Two of these plates on the back of a robot vacuum take 1.2 A at 24 V from a dock, each touched by a domed pin of 6 mm that presses with about 1.5 N and may land 8 mm to either side of the plate's centre. Taking that centre as datum, the plate lies in a pocket of 20.4 × 9.4 mm, 0.5 mm deep at its middle in the curved wall, with 2.2 mm corners; a hole 4.6 mm long and 5 mm high, centred 10 mm along from the datum, leads through the remaining 2 mm of wall to a soldered lead. The surface is wiped at every docking and may get damp from mopping. Yearly need: 120,000.

The pin may land 8 mm off, so the plate uses the pocket's whole length: 20 mm, which leaves 2 mm beyond the pin's centre. It is 9 mm high with 2 mm corners, and 0.5 mm thick, so its middle lies flush with the curved wall.

C260 brass conducts well and bends without cracking. At 120,000 a year it is blanked and bent from strip, then nickel plated against tarnish and wear.

One end turns inward as a tab 4 mm wide, so plate and terminal are one piece with no joint between them. The tab's section of 2 mm² is ample for 1.2 A. It reaches 7 mm behind the plate, which leaves 5 mm inside the wall for solder. The bend's inner radius equals the sheet's thickness.

The model, in build123d:

```python
"""Charging plate. Nickel-plated plate; its tab goes through the wall to the lead."""

from build123d import *

DRAFT = 0.6
PLATE = (20, 9, 0.5)


def pads(width, height, *points, r=0):
    with BuildSketch() as sketch:
        with Locations(*(points or [(0, 0)])):
            RectangleRounded(width, height, r) if r else Rectangle(width, height)
    return sketch.sketch


def solids(sketch, start, end, along="Z", draft=DRAFT):
    """The sketch, full size at start, narrowing by the draft toward end. Along X it is drawn as (y, z), along Y as (x, z)."""
    plane, way = {"Z": (Plane.XY, 1), "X": (Plane.YZ, 1), "Y": (Plane.XZ, -1)}[along]
    bodies = []
    for face in sketch.faces():
        body = Solid.extrude(face, (0, 0, abs(end - start)))
        if draft:
            body = body.draft(body.faces().sort_by(Axis.Z)[1:-1], Plane.XY, draft)
        bodies.append(plane.offset(way * start) * (body if way * (end - start) > 0 else body.mirror(Plane.XY)))
    return bodies


def rise(sketch, start, end, mode=Mode.ADD, along="Z", draft=DRAFT):
    """A drafted extrusion: a wall or boss from its root to its tip, or a pocket from its mouth to its floor."""
    add(solids(sketch, start, end, along, draft), mode=mode)


def straight(sketch, start, end, mode=Mode.ADD, along="Z"):
    rise(sketch, start, end, mode, along, 0)


PLATE_TAB = (4, 7)

t, end = PLATE[2], PLATE[0] / 2
with BuildPart() as plate:
    straight(pads(*PLATE[:2], r=2), 0, t)
    with BuildSketch(Plane.XZ):
        with BuildLine():
            FilletPolyline((end - 1, t / 2), (end + 1.25, t / 2), (end + 1.25, -PLATE_TAB[1]), radius=1.5 * t)
        trace(line_width=t)
    extrude(amount=PLATE_TAB[0] / 2, both=True)

result = plate.part
```
